- Holds a small brake solenoid over a fingered disc on a robot joint's rotor.
- Datum: the pin's axis on the mounting plate's face, z up, x away from the joint's axis.
- Solenoid: M8 nose 5.8 mm long under a 13 mm shoulder, which sits at z = 11. Its 4 mm pin drops from z = 5.2 to 3.2.
- Disc: turns between z = 3.5 and 4.7; its finger tips reach x = 0.2.
- Encoder ring on the rotor: edge at x = −7.5, up to z = 11.2.
- In the tightest joint the axis is at x = −24.5 and the housing wall 35 mm from it.
- Mounting plate: 6 mm aluminium, may be tapped M3.
- Load: 31 N sideways on the pin, along y, at z = 4.
- Dry, inside a sealed housing.
- 3,600 a year.

The piece has to bridge a turning disc, so it is a block on two feet. At 31 N strength hardly matters; room does. I mill it from 7075 flat bar, feet first, since the M8 thread and the feet then sit true to each other.

The block is 13.5 × 23 mm and 11 mm high. Its inner side at x = −6 stays 1.5 mm off the encoder ring. The feet start at x = 1, which clears the finger tips' circle by more than 1 mm, and stand 10 mm apart because the pin itself reaches x = 2.

Above them the bridge is 5.8 mm thick, the full length of the solenoid's thread, so the nose guides the pin to within 0.5 mm of the disc.

Two M3 screws pass through the feet at (4.5, ±8.5). The 3 mm corner rounds are concentric with them: that keeps 1.4 mm of wall round each hole and 1.8 mm to the tightest housing.

CAD program (CadQuery, mm):

```python
"""Brake bracket. Bridges the star, and holds the solenoid's nose just above it. The origin is under the pin, and x points outward."""

import cadquery as cq

CLAMP_Z = 1
CLAMP_T = 2
LINING_T = 0.5
STAR_T = 1.2
HUB_FOOT = CLAMP_Z + CLAMP_T
STAR_Z = HUB_FOOT + LINING_T
PIN_GAP = 0.5
PIN_Z = STAR_Z + STAR_T + PIN_GAP
SOLENOID_Z = 11
SOLENOID_NOSE = 8
BRACKET_IN, BRACKET_OUT, BRACKET_W, BRACKET_ROUND = 6, 7.5, 23, 3  # from the pin
BRACKET_FEET, BRACKET_SCREWS, BRACKET_HOLE = (1, 5), (4.5, 8.5), 3.2  # outward from the pin, and to each side
BRACKET_HOLES = [(BRACKET_SCREWS[0], side * BRACKET_SCREWS[1]) for side in (-1, 1)]


front, side = BRACKET_FEET
bracket = (
    cq.Workplane("XY")
    .center((BRACKET_OUT - BRACKET_IN) / 2, 0)
    .rect(BRACKET_IN + BRACKET_OUT, BRACKET_W)
    .extrude(SOLENOID_Z)
    .edges("|Z")
    .fillet(BRACKET_ROUND)
    .cut(
        cq.Workplane("XY")
        .box(2 * BRACKET_IN, BRACKET_W, PIN_Z, centered=(False, True, False))
        .translate((front - 2 * BRACKET_IN, 0, 0))
    )
    .cut(cq.Workplane("XY").box(2 * BRACKET_OUT, 2 * side, PIN_Z, centered=(True, True, False)))
    .faces(">Z")
    .workplane(origin=(0, 0, SOLENOID_Z))
    .hole(SOLENOID_NOSE)
    .faces(">Z")
    .workplane(origin=(0, 0, SOLENOID_Z))
    .pushPoints(BRACKET_HOLES)
    .hole(BRACKET_HOLE)
)

result = bracket
```
